The free end of a robot vacuum's brush roller runs in a 685 ball bearing, 5 × 11 × 5 mm, and this part holds that bearing in the floating frame. Take the bearing's inboard face as zero and count outward. The roller's flange turns at −0.7, and its 5 mm stub ends at 5.1. The frame has a channel that is open at the bottom, 16.5 mm wide at its mouth and 16.1 at its roof, which lies 8.05 above the axis. It begins at about 4; inboard of that is the roller's open chamber. A removable cover closes it from below, with a pad about 8 mm under the axis and an upright stop at 7.8. The part comes out with the roller for cleaning, and must neither turn with the bearing nor fall off it. A jam puts 5 N on it sideways, amid dust and hair. Yearly need: 200,000.

A square block does the job: 16 mm wide at its inboard face and 15.85 at the other, it slips into the tapered channel with at least 0.04 mm on each side. In place, its outer 3.5 mm sit in the channel with 0.1 to 0.26 mm on each side, so it can't turn. The frame's roof and the cover's pad hold it in height.

It reaches from −0.5 to 7.5, so it clears the turning flange by 0.2 mm and the cover's stop by 0.3. The bearing is pressed into a 10.96 mm seat, with a flared mouth to start it straight. A shoulder stops its outer ring, and behind it a 9 mm recess keeps the stub and inner ring free. A closed wall, 1.6 mm thick, keeps hair out of the bearing from outside.

I injection mould it in acetal, which holds the seat's size well and slides in and out of the channel without sticking. The load of 5 N is no issue. Corners of 1.5 mm radius help it find the channel.

The model, in CadQuery:

```python
"""End cap, along Z from its inboard face; the bearing's inboard face, the brief's zero, lies at z = 0.5."""

import cadquery as cq

DRAFT = 0.55
CAP_W = 16

outline = cq.Sketch().rect(CAP_W, CAP_W).vertices().fillet(1.5)
cap = cq.Workplane("XY").placeSketch(outline).extrude(8, taper=DRAFT)

# seat of a 685 bearing
seat = (
    cq.Workplane("XZ")
    .polyline([(0, 0), (5.9, 0), (5.48, 0.5), (5.48, 5.5), (4.5, 5.5), (4.5, 6.4), (0, 6.4)])
    .close()
    .revolve(360, (0, 0, 0), (0, 1, 0))
)

result = cap.cut(seat)
```
